Two idler rollers carry a conveyor's belt round its upper and lower bends. Design their shell.

- The belt is 375 mm wide. Its inner face runs 40 mm from the roller's axis, and it must be carried across its whole width.
- The side plates beside the roller stand 380 mm apart.
- Each end holds an aluminium bearing cap, 76.56 mm across and 16 mm long, flush with the shell's end. The caps must turn with the shell.
- Load: at the drive's peak the belt pulls with 1,840 N, 500 of it pretension, and turns by 45 degrees. With a 25 kg batch that makes 2 x 1,840 x sin 22.5° + 245 = 1,650 N.
- Speed: 17 rpm.
- The belt is tracked at another roller, so this one must not steer it.
- People set the machine by hand, so weight counts.
- Dry, dusty halls.
- 600 a year.

A steel tube of 80 x 2 mm does this job with little weight. Under 1,650 N spread along it, the bending stress is 1,650 x 378 / 8 / 9,300 mm³ = 8 MPa. A thicker wall would only add to the 1.4 kg.

The tube is 378 mm long. That carries the belt with 1.5 mm to spare at each edge and leaves 1 mm to each side plate. The outside is a plain cylinder, since a crown would steer the belt.

Drawn or welded tube isn't round enough inside for a press fit. I therefore bore both ends true on the lathe, to 76.5 mm over a depth of 16 mm. The caps are then 0.06 mm tight and turn with the tube without screws, and 1.75 mm of wall remains round them. Edges are broken by 0.3 mm, and zinc plating protects the S235.

The part in build123d (millimetres):

```python
"""Bend tube."""

from build123d import *

ROLLER_D = 80
ROLLER_L = 378
ROLLER_WALL = 2
CROWN_L = ROLLER_L / 3
TUBE_EDGE = 0.3
CAP_L = 16


def outline(*points, mode=Mode.ADD):
    """A polygon in the open sketch."""
    area = sum(a[0] * b[1] - a[1] * b[0] for a, b in zip(points, points[1:] + points[:1]))
    Polygon(*(points if area > 0 else points[::-1]), align=None, mode=mode)


def turned(*profile):
    """A body of revolution about z, from (diameter, z) corners."""
    with BuildPart() as body:
        with BuildSketch(Plane.XZ):
            outline(*[(d / 2, z) for d, z in profile])
        revolve(axis=Axis.Z)
    return body.part


def two_ended(*profile):
    """The corners of a shaft that is alike at both ends, from those of its +z half."""
    return [(d, -z) for d, z in profile[::-1]] + list(profile)


CAP_D = ROLLER_D - 2 * ROLLER_WALL + 0.5  # the tube's ends are bored true
crown = 0
wall = ROLLER_WALL

end, bore = ROLLER_L / 2, ROLLER_D - 2 * wall
outside = [(ROLLER_D, end - CROWN_L)] if crown else []
outside += [(ROLLER_D - crown, end - TUBE_EDGE), (ROLLER_D - crown - 2 * TUBE_EDGE, end)]
inside = [(bore, end - CAP_L), (CAP_D, end - CAP_L), (CAP_D, end - TUBE_EDGE), (CAP_D + 2 * TUBE_EDGE, end)]

result = turned(*two_ended(*outside), *two_ended(*inside)[::-1])
```
